- Job: completes the lower part of a track frame's inner wall, which holds one end of five track rollers.
- Datum: ground level at the frame's rear end.
- The wall above is 8 mm thick and 1,807 mm long, and ends 245 mm up. The two must form one flush wall.
- Roller axes: 77, 412, 747, 1,082 and 1,417 mm forward, 150 mm up. An M16 bolt enters each axle through the wall.
- A 90 mm wide and 10 mm thick saddle on the wall's face toward the roller, 158 to 200 mm up, takes each roller's weight.
- Load: up to 18.5 kN upward at any one roller.
- The track shoes' upper faces pass 22 mm above ground, climbing to about 65 mm at the front end. Stones need 80 mm of room above them.
- Mud and gravel.
- 300 a year.

The wall above sets the thickness: 8 mm plate in S355 lets the two be butt-welded flush. The part is flat, so it is laser-cut with its five holes in one pass.

It runs the full 1,807 mm and reaches from 245 down to 112 mm, which leaves 90 mm over the shoes. Over the last 220 mm the lower edge climbs by 45 mm, because the chain climbs there too. A straight edge would leave only about 47 mm at the front.

The bolt holes are 17.5 mm, so wall and axle can find each other. They leave 29 mm of plate below. The saddles bring the weight in: 18.5 kN over a 90 mm length of 8 mm seam is a compression of 26 MPa, even if the load does not spread. The saddle stands on the wall's face, so the weight acts up to 14 mm off the plate's middle. If the plate took all of that moment, 259 N·m, bending would add 270 MPa. That makes 296 MPa at worst, under the 355 MPa at which S355 yields.

The part in FreeCAD (millimetres):

```python
"""Beam skirt."""

import FreeCAD as App
import Part
from FreeCAD import Vector

ROLLER_YS = [325 + 335 * n for n in range(5)]
CLEAR = {8: 8.4, 12: 13.5, 14: 15.5, 16: 17.5}  # clearance holes
RAIL, SHOE_SEAT = 38, 30  # above and below the pins
SHOE_T = 6
GROUSER_H = 16
PIN_LINE_Z = SHOE_SEAT + SHOE_T + GROUSER_H
BEAM_T = 8
BEAM_REAR, BEAM_FRONT, BEAM_TOP, BEAM_BOTTOM = 248, 2055, 412, 112
SKIRT_TOP = 245  # the brake can't close so deep a U: the inner wall's lower half is butt-welded on
NOSE_L, NOSE_RISE = 220, 45
ROLLER_R = 60
ROLLER_Z = PIN_LINE_Z + RAIL + ROLLER_R
ROLLER_BOLT_D = 16


def wall_outline(top):
    """A wall of a side beam up to that height, with the rollers' bolt holes; x forward, from the beam's top rear corner."""
    length, bottom = BEAM_FRONT - BEAM_REAR, BEAM_BOTTOM - BEAM_TOP
    points = [(0, bottom), (length - NOSE_L, bottom), (length, bottom + NOSE_RISE), (length, top - BEAM_TOP), (0, top - BEAM_TOP)]
    outline = Part.Face(Part.makePolygon([Vector(x, y, 0) for x, y in points + points[:1]]))
    holes = []
    for y in ROLLER_YS:
        circle = Part.makeCircle(CLEAR[ROLLER_BOLT_D] / 2, Vector(y - BEAM_REAR, ROLLER_Z - BEAM_TOP, 0))
        holes.append(Part.Face(Part.Wire(circle)))
    return outline.cut(holes).Faces[0]


skirt = wall_outline(SKIRT_TOP).extrude(Vector(0, 0, BEAM_T))

result = skirt
Part.show(result)
```
